The elbow of a robot arm needs a smooth cover in two halves, parted in the arm's middle plane; this is the left one. Take the elbow's axis as datum: the forearm's axis lies 19 mm in front of it and runs straight down. The metal link inside is 62 mm across round the elbow axis and 60 round the forearm axis, where it has flats 27 mm from that axis on both sides, each with two M3 threads, 58 and 73 mm under the elbow axis. The cover swings through 135° between two fixed lobes, 70 mm across and 49 apart. In front, the upper arm's cover ends 18.5 mm above the elbow axis. Below, 117 mm under the elbow, it meets a forearm cover 64 mm across that turns against it, and the two should look like one tube. Visitors and door frames will knock it; 200 a year.

The lower end is tight. To match the forearm it is 64 mm across, and the link inside is 60. A 2 mm wall would touch the link, so I take 1.6, which leaves 0.4 mm of air.

Round the elbow axis there is more room: a drum 70 mm across with a 2 mm wall, 48 mm wide, so it passes each lobe with 0.5 mm to spare. The tube is cut back by the same 0.5 mm round the lobes. It ends 1 mm above the forearm's cover, and 0.1 mm is taken off at the parting plane.

Two pads inside stand on the link's flat, and M3 countersunk screws go through them with heads 0.3 mm under the surface. A knock on the screws thus goes into metal, not into a thin wall.

The half is printed in ABS, filled and painted white. At 200 a year that beats a mould, and a scuffed cover is simply printed again. Fitting it takes longer: this half slides on from the side, where the upper arm's link stands in the way, so the elbow must first come out of its fork.

The part in build123d (millimetres):

```python
"""Elbow cover left."""

import math
from bisect import bisect
from collections import namedtuple
from functools import cache
from build123d import *

TORSO = ((242, 196, -198, 198, 7.5), (285, 188, -190, 190, 6.5), (380, 173, -175, 175, 4.6), (456, 161, -162, 162, 3.6), (532, 148, -149, 149, 3),
         (608, 136, -137, 137, 2.6), (710, 126, -126, 126, 2.3), (805, 122, -120, 120, 2.2), (935, 122, -118, 117, 2.2), (1020, 124, -119, 115, 2.2),
         (1090, 132, -124, 111, 2.3), (1165, 142, -129, 106, 2.4), (1220, 153, -128, 101, 2.35), (1267, 163, -118, 97, 2.2), (1300, 160, -102, 91, 2.1),
         (1325, 132, -84, 83, 2.1), (1347, 99, -64, 72, 2.1), (1363, 68, -48, 60, 2))
HEAD = ((1388, 17, -83, -54, 2), (1395, 30, -91, -36, 2.1), (1410, 43, -97, -12, 2.2), (1440, 58, -103, 32, 2.2), (1475, 70, -106, 68, 2.2),
        (1515, 76, -105, 88, 2.2), (1550, 74, -98, 86, 2.2), (1578, 61, -80, 72, 2.1), (1596, 40, -54, 47, 2), (1605, 13, -20, 14, 2))
ELBOW_SKIN = ((-116, 32, -51, 13, 2), (-50, 32, -51, 13, 2), (-20, 32, -51, 13, 2.1), (17.5, 33, -52, 11, 2.3))
COVER_WALL = 2
SLIM_WALL = 1.6
FORM_DRAFT = 2
SEAM = 0.2
RIB_FIRST, RIB_PITCH, RIB_COUNT, RIB_DEPTH = 365, 27, 20, 2.6
FOREARM_FORWARD = 19
ELBOW_BARREL = (70, 94, 49)
Module = namedtuple("Module", "name size d body gear cup ratio pcd screw bolts bolt_length keeper motor stator stator_length magnet brake wall")  # bolts, keeper: their angles; brake: diameter, length, diameter of its nose
SMALL_BRAKE = (38, 14, 31)
SIZE_14 = Module("14", 14, 55, 43, 27, 20, 100, 25, 4, tuple(range(30, 360, 60)), 35, 0, "14", 40, 18, 29, SMALL_BRAKE, 33)
SHORT_17 = SIZE_14._replace(name="17 short", size=17, d=60, cup=12.5, ratio=120)  # a short-cup gear on the motor, brake and output face of size 14
CLEARANCE = {2: 2.4, 2.5: 2.9, 3: 3.4, 4: 4.5, 5: 5.5, 6: 6.6, 8: 9}
DOWN, UP = (Align.CENTER, Align.CENTER, Align.MAX), (Align.CENTER, Align.CENTER, Align.MIN)
X = Vector(1, 0, 0)
SIDES, HALF_POINTS = (1, -1), 32


def facing(origin, normal, x_dir=None):
    """A place whose +z is the normal."""
    return Plane(origin=origin, x_dir=x_dir, z_dir=normal).location


def holes(places, d, depth):
    """Holes that start at each place and run along its -z."""
    with Locations(*places):
        Cylinder(d / 2, depth, align=DOWN, mode=Mode.SUBTRACT)


def bosses(places, d, depth):
    with Locations(*places):
        Cylinder(d / 2, depth, align=DOWN)


def countersinks(places, d, depth):
    """For ISO 10642 screws whose heads lie flush with each place."""
    holes(places, CLEARANCE[d], depth)
    with Locations(*places):
        Cone(d / 2, 1.12 * d, 0.62 * d, align=DOWN, mode=Mode.SUBTRACT)
        Cylinder(1.12 * d, 1, align=UP, mode=Mode.SUBTRACT)


def block(x, y, z, mode=Mode.ADD):
    """A box between the given pairs of coordinates."""
    with Locations((min(x), min(y), min(z))):
        Box(abs(x[1] - x[0]), abs(y[1] - y[0]), abs(z[1] - z[0]), align=Align.MIN, mode=mode)


def barrel(d, x0, x1, mode=Mode.ADD, edge=0):
    """A cylinder about X, with rounded edges if asked."""
    drum = Solid.make_cylinder(d / 2, x1 - x0, Plane.YZ.offset(x0).rotated((135, 0, 0)))
    add(drum.fillet(edge, drum.edges().filter_by(GeomType.CIRCLE)) if edge else drum, mode=mode)


def blend(rows, z):
    """The row at height z, on curves that pass through the given rows and never overshoot them."""
    k = min(max(bisect([r[0] for r in rows], z) - 1, 0), len(rows) - 2)
    rate = lambda i: [(b - a) / (rows[i + 1][0] - rows[i][0]) for a, b in zip(rows[i], rows[i + 1])]
    slope = lambda i: [2 * p * q / (p + q) if p * q > 0 else 0 for p, q in zip(rate(max(i - 1, 0)), rate(min(i, len(rows) - 2)))]
    h = rows[k + 1][0] - rows[k][0]
    t = min(max((z - rows[k][0]) / h, 0), 1)
    past = z - rows[k][0] - t * h
    return [(1 + 2 * t) * (1 - t) ** 2 * a + t * (1 - t) ** 2 * h * p + t * t * (3 - 2 * t) * b + t * t * (t - 1) * h * q + past * (q if t else p)
            for a, b, p, q in zip(rows[k], rows[k + 1], slope(k), slope(k + 1))]


def rib(z, turn):
    """How deep the skirt is drawn in between its ribs, which fade toward the sides."""
    count, fade = (z - RIB_FIRST) / RIB_PITCH, min(max(-math.sin(turn), 0) / 0.6, 1)
    return RIB_DEPTH * math.sin(math.pi * count) ** 2 * fade ** 2 * (3 - 2 * fade) if 0 < count < RIB_COUNT else 0


def skin_point(rows, z, turn):
    """The torso is widest at y = 0, where its halves part, and leans in from there by the draft."""
    _, half, front, back, n, *widest = blend(rows, z)
    mid = 0 if rows is TORSO else widest[0] if widest else (front + back) / 2
    lean, sunk = (math.tan(math.radians(FORM_DRAFT)), rib(z, turn)) if rows is TORSO else (0, 0)
    c, s = math.cos(turn), math.sin(turn)
    r = (abs(c) ** n + abs(s) ** n) ** (-1 / n)
    y = r * s * (back - mid if s > 0 else mid - front)
    return Vector(r * c * (half - lean * abs(y) * abs(r * c) ** 2) - sunk * c, mid + y - sunk * s, z)


def skin_normal(rows, z, turn):
    along = skin_point(rows, z, turn + 1e-3) - skin_point(rows, z, turn - 1e-3)
    return along.cross(skin_point(rows, z + 0.1, turn) - skin_point(rows, z - 0.1, turn)).normalized()


def under_skin(rows, z, turn, wall):
    """The point at height z that lies a wall's thickness under the skin."""
    at, out = z, Vector()
    for _ in range(3 if wall else 0):
        out = skin_normal(rows, at, turn)
        at = z + wall * out.Z
    p = skin_point(rows, at, turn) - out * wall
    return Vector(p.X, p.Y, z)


def half_section(rows, z, wall, side, count=HALF_POINTS):
    """Points round the front (-1) or back (1) of the torso, closer together at the corners."""
    turns = [math.pi * (k / count + (side < 0)) for k in range(count + 1)]
    points = [under_skin(rows, z, t + math.sin(4 * t) / 12, wall) for t in turns]
    return [Vector(p.X, 0, z) if k in (0, count) else p for k, p in enumerate(points)]


@cache
def body(rows, wall=0, z0=None, z1=None, step=10, side=0):
    """The solid under the skin between two heights: whole, or its front (-1) or back (1) half."""
    z0, z1 = rows[0][0] if z0 is None else z0, rows[-1][0] if z1 is None else z1
    levels, wires, count = max(round((z1 - z0) / step), 4), [], 36
    for k in range(levels + 1):
        share = k / levels - (rows is HEAD) * math.sin(2 * math.pi * k / levels) / 8
        z = z0 + (z1 - z0) * share
        if rows is TORSO:
            halves = [Edge.make_spline(half_section(rows, z, wall, s), parameters=list(range(HALF_POINTS + 1))) for s in ([side] if side else SIDES)]
            wires.append(Wire([halves[0], Edge.make_line(halves[0] @ 1, halves[0] @ 0) if side else halves[1]]))
        else:
            points = [under_skin(rows, z, 2 * math.pi * (i / count + 0.26), wall) for i in range(count)]
            wires.append(Wire([Edge.make_spline(points, periodic=True, parameters=list(range(count + 1)))]))
    return Solid.make_loft(wires)


CUP_FLAT = 3  # depth of the flats on the link round the forearm's axis; the cover's screws stand on them
ELBOW_FLAT = SHORT_17.d / 2 - CUP_FLAT


def radial(x, y, heights, normals):
    """Places of cover screws on a link: at distance x from its axis, which lies at y."""
    return [facing(Vector(0, y, z) + n * x, n) for n in normals for z in heights]


ELBOW_SCREWS = (-58, -73)
HEAD_SUNK, PAD_D, ELBOW_PADS = 0.3, 10, [ELBOW_SKIN[0][1] - ELBOW_FLAT] * len(ELBOW_SCREWS)


def cover_pads(places, gap):
    """Pads that bear on the link at each place, with the countersink in the skin that lies gap further out."""
    for place, out in zip(places, gap):
        bosses([place * Pos(0, 0, out - 1)], PAD_D, out - 1)
        countersinks([place * Pos(0, 0, out - HEAD_SUNK)], 3, out)


def keep_side(side):
    block((-side * 100, side * SEAM / 2), (-150, 150), (-200, 200), Mode.SUBTRACT)


def clear_lobes(drum):
    d, width, gap = drum
    barrel(d + 1, gap / 2 - 0.5, width, Mode.SUBTRACT)
    barrel(d + 1, -width, 0.5 - gap / 2, Mode.SUBTRACT)


side = 1

d, width, gap = ELBOW_BARREL
with BuildPart() as cover:
    add(body(ELBOW_SKIN))
    barrel(d, -gap / 2 - 1, gap / 2 + 1)
    add(body(ELBOW_SKIN, SLIM_WALL, ELBOW_SKIN[0][0] - 1, ELBOW_SKIN[-1][0] - SLIM_WALL), mode=Mode.SUBTRACT)
    barrel(d - 2 * COVER_WALL, -width, width, Mode.SUBTRACT)
    clear_lobes(ELBOW_BARREL)
    keep_side(side)
    cover_pads(radial(ELBOW_FLAT, -FOREARM_FORWARD, ELBOW_SCREWS, [X * side]), ELBOW_PADS)

result = cover.part
```
